- Clamps a 2 g cassette in a cradle by spring force, and lets go when it runs against a fixed horn.
- Datum: cradle's middle; x across, u backward along the cassette, w up from the tilt axis.
- The cradle's side face is at x 18. Beside it a hub turns about (u 0, w 5). Its 6 mm spigot runs from x 18.1 to a shoulder at x 20.5.
- A 3 mm pin, 12 mm long, must lie across the cassette at (u -12, w 17.7).
- A coil spring, 4.5 mm across, stands at x 10, u -14 and pushes down with 2.4 N. Its lower end is at w -15.
- The horn presses down from above at u 13 or further back. The pin must rise 2 mm.
- Ink mist, and wiping with alcohol.
- 400 a year.

Everything hangs on one rocker beside the cradle: pin in front of the pivot, horn behind it, spring below. It is cut from 2 mm stainless steel 304, which stands ink and alcohol without a coating, and bent once.

The spring acts 14 mm from the pivot and the pin 12 mm, so the cassette is held with 2.4 × 14 / 12 = 2.8 N. The tail reaches back to u 17. Pressing it down about 3 mm lifts the pin by the 2 mm asked for.

The bent tab passes under the cradle to x 6, so the whole spring stands on it. Hub and pin are pressed into holes 0.03 mm undersize. The sheet sits against the hub's shoulder, and 0.4 mm of spigot stands out toward the cradle as the thrust face.

The model, in build123d:

```python
"""Jaw. A rocker beside the cradle: its pin presses the cassette down, its tab takes the spring, and its tail meets the horns."""

import math
from build123d import *

DOWEL_PRESS = 0.03
HUB_SPIGOT_D = 6
CRADLE_W = 36
JAW_PIVOT, JAW_PIN, JAW_SPRING, JAW_TAB_W = (0, 5), (-12, 17.7), (10, -14), -15


def tan(angle):
    return math.tan(math.radians(angle))


def sin(angle):
    return math.sin(math.radians(angle))


X = Vector(1, 0, 0)
Z = Vector(0, 0, 1)


def yz(x=0):
    return Plane.YZ.offset(x)


def outline(*corners):
    """A closed sketch through corners (u, v) or (u, v, radius)."""
    area = sum(a[0] * b[1] - a[1] * b[0] for a, b in zip(corners, corners[1:] + corners[:1]))
    corners = corners if area > 0 else corners[::-1]
    points, ends, edges = [Vector(*c[:2]) for c in corners], [], []
    for k, (corner, point) in enumerate(zip(corners, points)):
        radius = corner[2] if len(corner) > 2 else 0
        back, on = (points[k - 1] - point).normalized(), (points[(k + 1) % len(points)] - point).normalized()
        half = back.get_angle(on) / 2
        reach = radius / tan(half) if radius else 0
        ends.append((point + back * reach, point + on * reach))
        if radius:
            edges.append(Edge.make_three_point_arc(ends[-1][0], point + (back + on).normalized() * (radius / sin(half) - radius), ends[-1][1]))
    edges += [Edge.make_line(a[1], b[0]) for a, b in zip(ends, ends[1:] + ends[:1]) if (a[1] - b[0]).length > 1e-6]
    face = Face(Wire(edges))
    return face if face.normal_at().Z > 0 else -face


def prism(plane, sketch, amount, taper=0):
    """The sketch, laid on the plane and drawn along its normal; a positive taper narrows it."""
    face = plane * sketch
    if not taper:
        return Solid.extrude(face, plane.z_dir * amount)
    solid = Solid.extrude(face, plane.z_dir * amount)
    sides = [f for f in solid.faces() if abs(f.normal_at().dot(plane.z_dir)) < 0.5]
    return solid.draft(sides, plane if amount > 0 else plane.reverse(), taper)


def rod(at, way, d, length):
    return Solid.make_cylinder(d / 2, length, Plane(at, z_dir=way))


def cut(*solids):
    add(list(solids), mode=Mode.SUBTRACT)


def holes(points, way, d, depth):
    """Plain holes, from each point along way."""
    cut(*[rod(p, way, d, depth) for p in points])


def folded(path, t, radius=None):
    """Section of a bent sheet: path is one face, and the metal lies to the left of it."""
    radius = radius or t
    points = [Vector(*p) for p in path]
    ways = [(b - a).normalized() for a, b in zip(points, points[1:])]
    near, far = [], []
    for point, before, after in zip(points, ways[:1] + ways, ways + ways[-1:]):
        shift = (Z.cross(before) + Z.cross(after)) * (t / (1 + before.dot(after)))
        turn = before.cross(after).Z
        radii = (0, 0) if abs(turn) < 1e-6 else (radius + t, radius) if turn > 0 else (radius, radius + t)
        near.append((point.X, point.Y, radii[0]))
        far.append((point.X + shift.X, point.Y + shift.Y, radii[1]))
    return outline(*near, *far[::-1])


def flange(a, b, out, up, t, height):
    """A square bend on the sheet's edge a to b (on the face away from up); its outer face lies 2 t beyond the edge."""
    a, b = Vector(a), Vector(b)
    section = folded([(-0.01, 0), (2 * t, 0), (2 * t, height)], t)
    return Solid.extrude(Plane(a, x_dir=out, z_dir=out.cross(up)) * section, b - a)


JAW_X = CRADLE_W / 2 + 0.5

u, foot = JAW_SPRING[1], JAW_TAB_W + 2
with BuildPart() as jaw:
    add(prism(yz(JAW_X), outline((u - 5, foot), (u + 5, foot), (u + 5, -4, 2), (4, -1, 3), (17, 7, 2), (17, 12, 2), (-4, 12, 2), (-6, 22, 3), (-15, 22, 3), (u - 5, 2, 3)), 2))
    add(flange((JAW_X + 2, u - 5, foot), (JAW_X + 2, u + 5, foot), -Z, -X, 2, JAW_X + 6 - JAW_SPRING[0]))
    holes([(JAW_X, *JAW_PIVOT)], X, HUB_SPIGOT_D - DOWEL_PRESS, 2)
    holes([(JAW_X, *JAW_PIN)], X, 3 - DOWEL_PRESS, 2)

result = jaw.part
```
